This is the top plate of a children's robot, 1,000 a year. It carries the electronics and closes the chassis, and must come off for repairs. Measure x forward from the axle and y from the centre line.

It rests on two walls with inner faces at y = ±50, up to 3.15 mm thick, ending at x = 115. Each wall sends up a 43.7 mm tongue centred at x = 40 and 8 mm tenons at x = 6.5 and 100; behind x = -4.8 it rises past the plate. M3 posts stand at (0.5, ±25) and (134, ±25).

On top go a 68 x 74 mm circuit board centred at (38, 0), with M3 fixings at (23, -15), (50, -23.2), (59, 27) and (23, 27), and a servo with a 22.5 x 12 mm base centred at (114.75, 0), stuck down. Leads pass down behind the rear edge, from x = -5 backwards. The robot turns about the origin, so keep the front corners' swing small. A child may lean on the plate with 50 N.

A flat plate does the whole job: 3 mm extruded acrylic, laser-cut. It drops over the walls' tongues and tenons and is held only by screws into the four posts, so it lifts off again.

The 44 mm notches leave the tongues 0.3 mm play, and the 3.3 mm slots take the thickest wall. The rear edge stops at x = -4.5, which leaves the leads their way down.

The plate reaches x = 140, ahead of the front posts. Its nose narrows from 112 to 72 mm, which brings the corners from 151 to 145 mm from the turning centre.

Leaning in the middle gives 50 x 100 / 4 = 1,250 N mm. A strip 80 mm wide then sees about 10 MPa and sags about 2 mm. All screw holes are 3.4 mm, and six spare ones are left for additions.

CAD program (CadQuery, mm):

```python
"""Upper deck."""

import cadquery as cq

SHEET = 3  # extruded acrylic, ISO 7823-2: 2.85 to 3.15
DECK_W, DECK_REAR, DECK_NOSE = 112, -4.5, 140
NOSE_W, NOSE_L = 72, 25
CORNER_R = 1
WALL_Y = 50  # inner face
WALL_FRONT = DECK_NOSE - NOSE_L
NOTCH_X, NOTCH_L = 40, 44  # opening in each long edge of the deck
TAB_PLAY = 0.3
TENON_L, TENON_XS = 8, (6.5, 100)  # in closed slots, the rear one by the axle
M3_CLEAR = 3.4
POST_Y, FRONT_POST_X = 25, 134
REAR_POST_X = 0.5
POSTS = [(x, side * POST_Y) for x in (FRONT_POST_X, REAR_POST_X) for side in (-1, 1)]
SPARE_Y = 43
SPARE_HOLES = [(WALL_FRONT, side * SPARE_Y) for side in (-1, 1)]
UPPER_HOLES = [(98, 0), (80, 0), (REAR_POST_X, -SPARE_Y), (REAR_POST_X, SPARE_Y)]  # spare
BOARD_X = 38
BOARD_SCREWS = [(-15, -15), (12, -23.2), (21, 27), (-15, 27)]  # from the board's middle


def deck_outline():
    """The flat shape: the chamfered nose, the notches and round-ended slots for the walls, post holes and the two spare holes by the nose."""
    half = [(DECK_REAR, DECK_W / 2), (WALL_FRONT, DECK_W / 2), (DECK_NOSE, NOSE_W / 2)]
    points = [(x, -y) for x, y in half] + half[::-1]
    notches = [(NOTCH_X, side * DECK_W / 2) for side in (-1, 1)]
    slots = [(x, side * (WALL_Y + SHEET / 2)) for x in TENON_XS for side in (-1, 1)]
    return (
        cq.Sketch()
        .polygon(points + points[:1])
        .vertices()
        .fillet(CORNER_R)
        .reset()
        .push(notches)
        .rect(NOTCH_L, DECK_W - 2 * WALL_Y + TAB_PLAY, mode="s")
        .reset()
        .push(slots)
        .slot(TENON_L, SHEET + TAB_PLAY, mode="s")
        .reset()
        .push(POSTS + SPARE_HOLES)
        .circle(M3_CLEAR / 2, mode="s")
        .reset()
    )


result = (
    cq.Workplane("XY")
    .placeSketch(deck_outline())
    .extrude(SHEET)
    .faces(">Z")
    .workplane(origin=(0, 0, SHEET))
    .pushPoints(UPPER_HOLES)
    .hole(M3_CLEAR)
    .center(BOARD_X, 0)
    .pushPoints(BOARD_SCREWS)
    .hole(M3_CLEAR)
)
```
